- Right-hand push button that locks a quadcopter's removable nose; pressed inward, it lets go.
- Datum: an upright 1.5 mm pin in the nose. Sizes are aft and outward from it; heights are from the catch's middle.
- Catch on the body: a shoulder 38.9 mm aft, its edge 0.7 mm inward of the pin. Behind it a recess reaches 1.2 mm outward, 4.5 mm long and 6.4 mm high.
- Nose wall: inner face 2.5 mm outward, outer face 4.1 mm. The button's slot through it begins 5.5 mm aft, is open at its aft end, and reaches from 2.25 mm below to 7.05 mm above.
- Spring: 3.8 mm across, 21 mm aft and 2.4 mm up, pushing outward with 5 N.
- A video transmitter fills the space from 4.9 mm inward, as far as 33.5 mm aft; the latch must never touch it.
- Swing: 4 degrees, until the lower lug meets a block in the nose.
- Load: 17 N forward pull in a 50 g landing.
- Gloved thumbs; 400 a year.

The latch is one lever with the button in the middle and the hook at its aft end. The whole button lies aft of the pin, so a press anywhere turns the hook inward. Four degrees move the hook 2.7 mm; it bites 1.5 mm, which leaves 1.2 mm to spare.

The pull at the hook acts almost in line with the pin, so a hard landing does not turn the latch open. The hook bears on 1.5 × 3.6 mm, about 3 MPa, which PA12 carries easily. Sintering forms hook, pin hole and spring seat together without a mould.

The hook's tip is ramped and snaps in by itself. Its arm is cranked, and fully pressed clears the transmitter by about 0.55 mm. Sintered sizes stray by about 0.3 mm and the pin hole adds 0.1 mm of play, so the arm's inner face beside the transmitter lies 2.0 mm inward of the pin, and that face's aft corner 34.1 mm aft. With the face at 2.4 mm and the corner at 33.9 mm, only 0.15 mm would be left, and some latches would touch the transmitter. The arm's neck, 1.3 mm thick, sees about 25 MPa in the landing, half of what sintered PA12 bears. Lugs above and below the button rest behind the nose's wall and take the spring's push.

The raised pad stands 2.2 mm out of the nose for a gloved thumb. So near the pin it needs about 8 N to start; the button's tail needs 3.5 N.

The model, in FreeCAD:

```python
"""Latch right: drawn as the left one and mirrored at the end.

Sizes count from the craft's origin: -Y is forward, +X the craft's left, Z up. The pin stands at X 11.4, Y -72.5 as drawn
and at X -11.4 once mirrored; the catch's middle is at Z 27.
"""

import math

import FreeCAD as App
import Part
from FreeCAD import Vector

NOTCH_Z = 27
CATCH_Y = -33.6
SILL_Z = 20.8
NOSE_SECTION = [(15.5, SILL_Z), (15.5, 38.8), (8.8, 52.3)]
NOSE_ROOM = [(11.5, 19), (11.5, 22.4), (13.9, 22.4), (13.9, 38.4), (7.7, 50.9)]
LATCH_PIVOT = (11.4, -72.5)
LATCH_Z = (25, 33.8)
LATCH_X, NOSE_WALL_X, FLANK_X = 12.5, NOSE_ROOM[2][0], NOSE_SECTION[0][0]
LATCH_HUB_D, LEVER_X, LEVER_END = 4.4, 11.2, -58
LATCH_SIDE = [(-66.5, 27), (-63.5, LATCH_Z[1]), (-40.4, LATCH_Z[1]), (-44.3, LATCH_Z[0]), (-65, LATCH_Z[0])]
BUTTON_H, THUMB_X = 0.9, 17.7
THUMB_FOOT = [*LATCH_SIDE[:2], (-53.3, LATCH_Z[1]), (-56.9, LATCH_Z[0]), LATCH_SIDE[-1]]
THUMB_TOP = [(-62.9, 26.2), (-60, 33.2), (-56.2, 33.2), (-59.2, 25.5), (-62.5, 25.5)]
HOOK_ARM = [(LATCH_X, -47.5), (13.5, -47.5), (13.5, -41.5), (10.6, -38), (10.6, CATCH_Y), (7.9, CATCH_Y), (7.9, -37.6), (9.4, -38.4), (9.4, -41.5)]  # keeps out of the transmitter's bay
HOOK_BARB = [(7.9, CATCH_Y), (12.2, CATCH_Y), (12.2, -33.1), (10.5, -30.2), (9.7, -29.7), (7.9, -29.7)]
HOOK_ARM_H, HOOK_H = 4.3, 3.6
LUG_Y, LUG_H = (-47.5, -44), 1.7  # lugs that rest behind the nose's wall
LATCH_PIN_D = 1.5
LATCH_PLAY = 0.25
SPRING_AT = (7.8, -51.5, 29.4)
SPRING_D = 3.8
SPRING_L = 6.2
SPRING_SEAT_D, SPRING_PASSED_L = SPRING_D + 0.6, 4  # a groove in the lever passes over the squeezed spring as the latch goes in


def outline(points):
    """A closed polygon through 3D points."""
    return Part.makePolygon([*points, points[0]])


def plan(points, z, height):
    """(X, Y) at height z, extruded toward +Z."""
    return Part.Face(outline([Vector(x, y, z) for x, y in points])).extrude(Vector(0, 0, height))


def side(points, x):
    """(Y, Z) at x."""
    return outline([Vector(x, y, z) for y, z in points])


def inset(points, distance):
    """A convex polygon with all its sides moved inward."""
    moved = []
    for i, (a, b) in enumerate(points):
        before, after = points[i - 1], points[(i + 1) % len(points)]
        u = Vector(a - before[0], b - before[1], 0).normalize()
        v = Vector(after[0] - a, after[1] - b, 0).normalize()
        step = (v - u) * (distance / u.cross(v).Length)
        moved.append((a + step.x, b + step.y))
    return moved


def box(a0, a1, b0, b1):
    return [(a0, b0), (a1, b0), (a1, b1), (a0, b1)]


def make_latch_left():
    """Swings about an upright pin. The spring holds its lugs against the nose's wall, and its hook snaps into the catch on the body."""
    height = LATCH_Z[1] - LATCH_Z[0]
    pivot = Vector(*LATCH_PIVOT, LATCH_Z[0])

    latch = Part.Face(side(LATCH_SIDE, LATCH_X)).extrude(Vector(FLANK_X - LATCH_X, 0, 0))
    button_top = inset(LATCH_SIDE, BUTTON_H * math.tan(math.radians(35)))
    button = Part.makeLoft([side(LATCH_SIDE, FLANK_X), side(button_top, FLANK_X + BUTTON_H)], True, True)
    thumb = Part.makeLoft([side(THUMB_FOOT, FLANK_X), side(THUMB_TOP, THUMB_X)], True, True)
    lever = plan(box(LEVER_X, LATCH_PIVOT[0] + LATCH_HUB_D / 2, LATCH_PIVOT[1], LEVER_END), LATCH_Z[0], height)
    hub = Part.makeCylinder(LATCH_HUB_D / 2, height, pivot)
    arm = plan(HOOK_ARM, LATCH_Z[0], HOOK_ARM_H)
    barb = plan(HOOK_BARB, NOTCH_Z - HOOK_H / 2, HOOK_H)
    lugs = plan(box(LATCH_X, NOSE_WALL_X, *LUG_Y), LATCH_Z[0] - LUG_H, height + 2 * LUG_H)
    for piece in (button, thumb, lever, hub, arm, barb, lugs):
        latch = latch.fuse(piece).removeSplitter()

    hole = Part.makeCylinder((LATCH_PIN_D + LATCH_PLAY) / 2, height + 2, pivot - Vector(0, 0, 1))
    seat = Part.makeCylinder(SPRING_SEAT_D / 2, 2, Vector(*SPRING_AT) + Vector(SPRING_L - 2, 0, 0), Vector(1, 0, 0))
    groove = box(LEVER_X, SPRING_AT[0] + SPRING_PASSED_L, LATCH_PIVOT[1] + LATCH_HUB_D / 2, LEVER_END)
    groove = plan(groove, SPRING_AT[2] - SPRING_SEAT_D / 2, SPRING_SEAT_D)
    for piece in (hole, seat, groove):
        latch = latch.cut(piece)
    return latch.removeSplitter()


piece = make_latch_left()

result = piece.mirror(Vector(0, 0, 0), Vector(1, 0, 0))
Part.show(result)
```
